A head cushion hangs on the front of a reclining chair's back. Its foam needs a rear face that closes the cushion and joins it to the chair.

Requirements:
- Cushion foam: flat rear, 504 mm wide, from height 912 to 1,258 mm up the back. Corner radii are 25 mm at the bottom and 45 mm at the top.
- Its leather cover adds 1.5 mm all round and must be joined to this part.
- Chair side: a leather face, flat for 488 mm of width and up to a height of 1,190 mm. Above that it rounds away, and the chair's back ends at about 1,226 mm. The cushion must come off it for cleaning, without tools.
- Speakers sit behind it at height 1,000 mm, 165 mm either side of the middle; sound must get through.
- The head weighs about 6 kg, and the part must not stretch when the cushion is pulled off.
- One a chair, 200 a year.

Sound has to pass, so I use a 3 mm fabric in place of leather. It must be a low-stretch grade, as ordinary knitted spacer cloth gives when pulled. The top 35 mm stands above the chair's back and shows from behind, so the fabric is navy, like the chair's other fabric. The part is flat, and a steel-rule die cuts it in one stroke, with no holes.

Once sewn, the outline follows the foam but is 3 mm larger all round: 510 × 352 mm, with corners of 28 and 48 mm. That takes it 1.5 mm past the leather cover, so the leather doesn't overhang. But 1.5 mm is too little to sew: stitches so near the edge tear out. So the die's outline has a 10 mm seam allowance all round, which makes it 530 × 372 mm with corners of 38 and 58 mm. The allowance turns in at the seam, with the leather's own, so the finished size stays 510 × 352 mm. After sewing it is notched round the corners, where it would otherwise bunch. The program draws the part flat, as the die cuts it.

A zip joins it to the chair's leather. It runs across just below 1,190 mm, where that leather is still flat. The thickness gives the zip's stitching some body and keeps the cushion's rear flat when it is off the chair. The fabric lets sound in, but the foam, the closed leather cover and the pillow in front of it will still muffle the speakers; that has to be heard in a test.

CAD program (build123d, mm):

```python
"""Head flap back."""

import math
from build123d import *

LEATHER = 1.5
FLAP = [(-252, 912, 25), (252, 912, 25), (252, 1258, 45), (-252, 1258, 45)]
BACKING = 3
SEAM = 10  # seam allowance, which turns in with the leather's own
Z = Vector(0, 0, 1)


def outline(corners, grow=0):
    """A flat face through corners (x, y, radius), grown all round."""
    if sum(a[0] * b[1] - a[1] * b[0] for a, b in zip(corners, corners[1:] + corners[:1])) < 0:
        corners = corners[::-1]
    points = [Vector(c[0], c[1]) for c in corners]
    edges, ends = [], []
    for k, corner in enumerate(corners):
        into, out = (points[k] - points[k - 1]).normalized(), (points[(k + 1) % len(points)] - points[k]).normalized()
        turn = math.atan2(into.cross(out).Z, into.dot(out))
        tip = points[k] + (into + out).cross(Z) * (grow / (1 + into.dot(out)))
        radius = corner[2] + grow * math.copysign(1, turn) if corner[2:] else 0
        reach = radius * abs(math.tan(turn / 2))
        ends.append((tip - into * reach, tip + out * reach))
        if radius:
            edges.append(Edge.make_tangent_arc(ends[-1][0], into, ends[-1][1]))
    edges += [Edge.make_line(a[1], b[0]) for a, b in zip(ends, ends[1:] + ends[:1])]
    return Face(Wire(edges))


corners = FLAP
thick = BACKING
holes = ()
windows = ()
grow = 2 * LEATHER + SEAM  # the blank, as the die cuts it

with BuildPart() as part:
    with BuildSketch():
        add(outline(corners, grow))
        for window in windows:
            add(outline(window), mode=Mode.SUBTRACT)
        for x, y, d in holes:
            with Locations((x, y)):
                Circle(d / 2, mode=Mode.SUBTRACT)
    extrude(amount=thick)

result = part.part
```
